- Black trim on top of a toy drone's lit guard ring, which is yellow PP. The black must not wear off, and the band must stay on when the ring hits a wall.
- Datum: the ring's axis and the floor of its groove, z up.
- Groove: radii 37.7 to 40.3 mm, 0.6 mm deep, floor 0.8 mm thick.
- A peg 1.4 mm across and 1.1 mm high stands in the groove at 0°, radius 39.
- Eight 1.4 mm holes pass through the floor at radius 39, the first at 22.5°, then every 45°.
- Lamps inside the ring reach up to z -2.3 under the holes.
- 400,000 a year, four per craft.

A band coloured right through cannot lose its black, so it is its own injection moulding in black PP. PP matches the ring's stretch with temperature but does not glue well, so the band is fixed by its own shape.

Eight 1.2 mm pins pass through the groove's floor and are heat-staked underneath to heads 2.1 mm across and 0.6 mm high. The heads end at z -1.4, which leaves 0.9 mm above the lamps.

A 2.1 mm head can't pass a 1.4 mm hole, so the pins are moulded straight, 1.2 mm across and 2.64 mm long: 0.8 mm for the floor and 0.6 × (2.1 / 1.2)² = 1.84 mm to form the head. They reach z -2.64 until they are staked, so that is done before the lamps go in.

The band is 2.4 mm wide, with 0.1 mm clearance on each side of the groove. It is 0.9 mm thick at the edges with a 0.2 mm crown, so it stands proud of the ring. A 1.6 mm hole drops over the peg and sets its angle.

The part in build123d (millimetres):

```python
"""Ring band as moulded, with its pins still straight. The groove's floor is at z 33.2 here."""

from build123d import *

WALL = 0.8
PLAY = 0.1
BAND_IN, BAND_OUT, BAND_Z = 37.7, 40.3, 33.2
BAND_R = (BAND_IN + BAND_OUT) / 2
BAND_T, BAND_CROWN = 0.9, 0.2
BAND_PEG_D = 1.4
BAND_PIN_D, BAND_PINS, BAND_PIN_START, STAKE_D, STAKE_H = 1.2, 8, 22.5, 2.1, 0.6  # pins, heat-staked inside the ring
LOW = (Align.CENTER, Align.CENTER, Align.MIN)


def turned(*profile):
    """A solid of revolution about z, from (radius, height) points."""
    with BuildPart() as solid:
        with BuildSketch(Plane.XZ):
            Polygon(*profile, align=None)
        revolve(axis=Axis.Z)
    return solid.part


def moulded_pin():
    """A straight pin; what stands out under the floor has the volume of the staked head."""
    end = BAND_Z - WALL - STAKE_H * (STAKE_D / BAND_PIN_D) ** 2
    return turned((0, end), (BAND_PIN_D / 2, end), (BAND_PIN_D / 2, BAND_Z), (0, BAND_Z))


pin = moulded_pin()

edge = BAND_Z + BAND_T
inner, outer = BAND_IN + PLAY, BAND_OUT - PLAY
with BuildPart() as band:
    with BuildSketch(Plane.XZ.rotated((0, 0, 180))):
        with BuildLine():
            Polyline((inner, edge), (inner, BAND_Z), (outer, BAND_Z), (outer, edge))
            ThreePointArc((outer, edge), (BAND_R, edge + BAND_CROWN), (inner, edge))
        make_face()
    revolve(axis=Axis.Z)
    with PolarLocations(BAND_R, BAND_PINS, BAND_PIN_START):
        add(pin)
    with Locations((BAND_R, 0, BAND_Z)):
        Cylinder(BAND_PEG_D / 2 + PLAY, 2 * BAND_T, align=LOW, mode=Mode.SUBTRACT)

result = band.part
```
